An operator reaches behind the instrument and turns a small needle valve by feel, up to one turn and with less than 0.3 N m. Please design the knob.

The shaft is 6 mm in diameter and sticks 13 mm out of a fixed 22 mm tube when the valve is shut. Over its last 9 mm it has a flat, 2.5 mm from the axis. Opening moves the shaft 1 mm outward. The knob must never touch the tube, or the valve would not close. Gloves may be wet. The yearly need is 20.

A wet glove needs a fair diameter more than it needs strength. At 30 mm the greatest torque takes 0.3 / 0.015 = 20 N at the rim. The length is 30 mm too, so fingers can close round it without being seen.

It is turned from aluminium bar, with 0.8 mm chamfers at both ends. The 6 mm bore is 12 mm deep. Pushed home on a shaft that stands out 13 mm, the knob stays 1 mm off the tube with the valve shut, and opening only widens the gap.

An M4 set screw, 7 mm from the inner face, presses on the flat, so the knob can't slip round. A shallow 4 mm spot marks the middle of the outer face.

The model, in OpenSCAD:

```openscad
// Rear knob.

$fn = 96;
eps = 0.01;

STEM_D = 6;
NEEDLE_Y = -10;
NEEDLE_L = 90;
KNOB_D = 30;
KNOB_L = 30;
KNOB_Y = -88;
KNOB_SET_Z = 7;
KNOB_EDGE = 0.8;
STEM_DEPTH = KNOB_Y - NEEDLE_Y + NEEDLE_L;
STEM_SINK = 0.3;
SET_D = 4;
SET_DEPTH = KNOB_D / 2 - 0.5;
SPOT_D = 4;
SPOT_DEPTH = 0.3;

module knob_profile() {
    r = KNOB_D / 2;
    c = KNOB_EDGE;
    polygon([
        [0, 0], [r - c, 0], [r, c],
        [r, KNOB_L - c], [r - c, KNOB_L], [0, KNOB_L]
    ]);
}

module stem_hole() {
    translate([0, 0, -eps])
        cylinder(d = STEM_D, h = STEM_DEPTH + eps);
    translate([0, 0, -eps])
        cylinder(r1 = STEM_D / 2 + STEM_SINK + eps, r2 = STEM_D / 2 - 0.1,
                 h = STEM_SINK + 0.1 + eps);
}

module set_screw_hole() {
    translate([0, KNOB_D / 2 + eps, KNOB_SET_Z])
        rotate([90, 0, 0])
            cylinder(d = SET_D, h = SET_DEPTH + eps);
}

// the spot on its face
module spot() {
    translate([0, 0, KNOB_L - SPOT_DEPTH])
        cylinder(d = SPOT_D, h = SPOT_DEPTH + eps);
}

difference() {
    rotate_extrude() knob_profile();
    stem_hole();
    set_screw_hole();
    spot();
}
```
